The last link of a robot thumb carries its own gearmotor, and this is its skeleton. All sizes count from the hinge's centre toward the tip. The gearmotor is 11 mm long and 11 mm round with 10.2 mm flats; its face lies at 8.9 mm, and a lead needs 0.2 mm behind it. A pinion bush with a 5.52 mm shank and a 6.1 mm flange sits between motor and hinge. Gears fill the space 3.5 mm either side of the middle, out to 5.9 mm. Two shaft bushes, 5.02 mm thick with 6.6 mm heads, stop on shoulders 5.5 mm from the middle. A shell with a cavity of 6.5 mm radius, 21.4 mm deep, must snap on from the tip; but for the gearmotor's own room, the cavity is flat 3.7 mm below and 4.1 mm above the middle. The pad faces 54° to one side of straight up, and is pressed with 20 N at 20 mm. One per hand makes 150 a year.

The drive decides the shape. A window 10.24 mm wide, from 8.9 to 20.1 mm, takes it from above and leaves its flats free on both sides. Two rails remain, 1.2 mm thick at mid-height on a 12.6 mm round body, joined by a 1.1 mm bar at 21.2. The body is milled flat 3.7 mm above and below the middle to enter the shell. At that height alone the rails would run out to sharp edges of about 36° along the window, since the round meets its sides 3.67 mm from the middle. So I mill the rails down to 3.3 mm there, which leaves lands 0.25 mm wide; at both ends of the window the body keeps its 3.7 mm, to guide the shell.

The load hardly matters. With the pad at 54°, 12 N of the 20 bend the rails on edge: 12 N × 11.1 mm at the window's front gives about 14.5 MPa. The other 16 N push them sideways: 8.1 N × 5.6 mm on each rail gives about 57 MPa, even without the gearmotor's help. 7075 yields near 500.

The hinge end is a ball of 7.4 mm radius, with a 7 mm slot for the gears, 5 mm cross bores and 7 mm recesses for the bushes' heads. The 3 mm wall behind the slot holds the pinion's bush. At 5.6 mm the body steps from 10.6 to 12.6 mm across, and the shell's hooks catch on that shoulder.

I turn it from 7075 and mill it from four sides, which suits 150 a year without tooling.

CAD program (FreeCAD, mm):

```python
"""Thumb tip frame. Its ball is at the origin, and the thumb's tip lies toward -x."""

import math
import FreeCAD as App
import Part
from FreeCAD import Vector

# drive
MOTOR_L = 6
BOX_FLATS, BOX_L = 10.2, 5
LEAD_ROOM = 0.2  # behind the motor, for the lead of the pad's sensors
SEAT_PLAY = 0.04  # on the diameter of a bonded seat

# hinge
SLOT = 3.5
SEAT = 5
CAP = 7
WALL_FRONT, WALL_BACK = 5.9, 8.9
FLAT = 3.7
WAIST = 5.3
FLANGE = 6.5
JOURNAL_L = 2
PINION_BUSH, BUSH_FLANGE = (4, 5.5), 0.5  # it takes the tooth force off the reducer, and the pinion's thrust on its flange
COLLAR_SINK = 0.2  # the pinion's collar stands so far in the seat of that flange
FLANGE_SEAT = BUSH_FLANGE + COLLAR_SINK

THUMB_IP_BALL = 7.4
SLOT_CORNER = 1.5
WINDOW_CORNER = 1
LEAD_IN = 0.3
RAIL = 6.3  # outer radius of a frame round the drive
THUMB_NOSE = 21.2
THUMB_RAIL = 3.3  # half the height of the rails beside the drive, whose edges end in lands 0.25 wide
FAR = 200


def both(size):
    return (-size, size)


def block(xs, ys, zs, corner=0):
    """A box between the given limits, its upright edges rounded if a corner radius is given."""
    limits = (xs, ys, zs)
    box = Part.makeBox(*(abs(b - a) for a, b in limits), Vector(*(min(s) for s in limits)))
    if corner:
        box = box.makeFillet(corner, [e for e in box.Edges if e.BoundBox.ZLength > FAR])
    return box


def rod(d, start, direction, length):
    return Part.makeCylinder(d / 2, length, start, direction)


def lead_in(d, at, into):
    """The chamfer at the mouth of a bore; into is the way that the bore runs."""
    return Part.makeCone(d / 2 + 2 * LEAD_IN, d / 2 - LEAD_IN, 3 * LEAD_IN, at - into * LEAD_IN, into)


def cheek(radius, d):
    """How far from a ball's middle its surface is d across."""
    return round(math.sqrt(radius ** 2 - d ** 2 / 4), 1)


window_span = (-WALL_BACK - BOX_L - MOTOR_L - LEAD_ROOM, -WALL_BACK)
# Behind the ball's centre by so much the frame is milled flat.
neck_start = round(math.sqrt(THUMB_IP_BALL ** 2 - SLOT ** 2 - FLAT ** 2), 1)
shoulder = 0.3 - WALL_FRONT
seat_mouth = cheek(THUMB_IP_BALL, CAP)

# The turned body and the ball
X = Vector(1, 0, 0)
waist = rod(2 * WAIST, Vector(shoulder, 0, 0), X, -shoulder)
rails = rod(2 * RAIL, Vector(-THUMB_NOSE, 0, 0), X, THUMB_NOSE + shoulder)
ball = Part.makeSphere(THUMB_IP_BALL).rotated(Vector(0, 0, 0), X, 90)
frame = rails.fuse(waist).fuse(ball).removeSplitter()

for side in (1, -1):
    frame = frame.cut(block((-FAR, -neck_start), both(FAR), (side * FLAT, side * FAR)))

# Slot, caps' seats and pinion's seat
for side in (1, -1):
    out = Vector(0, side, 0)
    frame = frame.cut(lead_in(CAP, out * seat_mouth, out * -1))
    frame = frame.cut(rod(CAP, out * (SLOT + JOURNAL_L), out, FAR))
frame = frame.cut(block((-WALL_FRONT, FAR), both(SLOT), both(FAR), SLOT_CORNER))
frame = frame.cut(rod(PINION_BUSH[1], Vector(-WALL_BACK - 1, 0, 0), X, FAR))
frame = frame.cut(rod(FLANGE, Vector(-WALL_FRONT - FLANGE_SEAT, 0, 0), X, FAR))
frame = frame.cut(rod(SEAT, Vector(0, -FAR, 0), Vector(0, 1, 0), 2 * FAR))

# The drive's window between the two rails
frame = frame.cut(block(window_span, both((BOX_FLATS + SEAT_PLAY) / 2), both(FAR), WINDOW_CORNER))
for side in (1, -1):
    frame = frame.cut(block(window_span, both(FAR), (side * THUMB_RAIL, side * FAR)))

result = frame.removeSplitter()
Part.show(result)
```
